Two of these hold a steel handle on a glass lid, so 60,000 are needed a year. Upward from the face its head bears on, each passes a rubber washer to be held at 1.6 mm, 4 mm of glass, a second rubber washer at 1.6 mm, a 1 mm steel washer with a 4.3 mm bore and a 1.8 mm foot, 8.8 mm wide, with a 4.2 mm hole. The rubber washers are 12 mm across with a 5.8 mm bore that must seal on the rivet; it carries 15 N in steam, ovens and dishwashers, and fixing it must put no force on the glass beyond the rubber's squeeze.

The riveting force needs a path that misses the glass, so the shank has a shoulder. It is 7.2 mm long, the sum of glass and squeezed rubber, and stops against the steel washer. The rubber's squeeze is then set by this length and not by the press.

The shoulder is 6 mm across, 0.2 mm over the rubber's bore, so it seals. Its last 0.7 mm tapers by 0.25 mm a side, so that it enters without dragging the rubber along, and still leaves a ring 0.6 mm wide bearing on the washer.

Above it, a 4 mm tenon passes washer and foot, swells to fill the foot's hole and is spread to a tail 6.5 mm across, which fits on the foot. The domed head, 12 mm across, covers the lower rubber washer fully.

Stainless 304 wire is cold headed to the head and shoulder, with a plain tenon 4 mm across and 9.2 mm long. That holds the 115 mm³ that the set tenon and tail take up. The model shows the rivet as set; the tail is spread only once washer and foot are on.

The model, in CadQuery:

```python
"""Lid rivet. Its shoulder stops against the washer: that sets the seals' squeeze and keeps the riveting force off the glass."""

import math

import cadquery as cq

rivet_head_d = 12
rivet_head_h = 3
rivet_play = 0.2
glass_t = 4
bow_d = 4.5
foot_t = 0.4 * bow_d
foot_tail_d = 6.5
foot_tail_h = 2.5
shoulder_d, tenon_d, lead_in, lead_length = 6, 4, 0.25, 0.7  # the lid rivet
seal_fitted = 1.6
washer_t = 1
shoulder_length = glass_t + 2 * seal_fitted
shoulder_line = [(shoulder_d / 2, 0), (shoulder_d / 2, shoulder_length - lead_length), (shoulder_d / 2 - lead_in, shoulder_length)]
foot_hole = tenon_d + rivet_play


def rivet_head(z):
    """The dome's profile: its crown on the axis, a point halfway along the arc, and its rim."""
    crown, rim = z - rivet_head_h, z - rivet_head_h / 6
    r, rise = rivet_head_d / 2, rim - crown
    dome_r = (r**2 + rise**2) / (2 * rise)
    half_angle = math.atan2(rise, r)
    middle = (dome_r * math.sin(half_angle), crown + dome_r * (1 - math.cos(half_angle)))
    return (0, crown), middle, (r, rim)


def set_rivet(shank, tail_d, tail_h):
    """A rivet as set: a domed head, a shank through the points (r, z) and a spread tail."""
    under, over = shank[0][1], shank[-1][1]
    crown, middle, rim = rivet_head(under)
    return (
        cq.Workplane("XZ")
        .moveTo(*crown)
        .threePointArc(middle, rim)
        .polyline(
            [(rivet_head_d / 2, under), *shank,
             (tail_d / 2, over), (tail_d / 2, over + tail_h), (0, over + tail_h)],
            includeCurrent=True,
        )
        .close()
        .revolve(360, (0, 0), (0, 1))
        .edges(">Z")
        .fillet(tail_h / 2)
    )


shank = [*shoulder_line, (foot_hole / 2, shoulder_length), (foot_hole / 2, shoulder_length + washer_t + foot_t)]

result = set_rivet(shank, foot_tail_d, foot_tail_h)
```
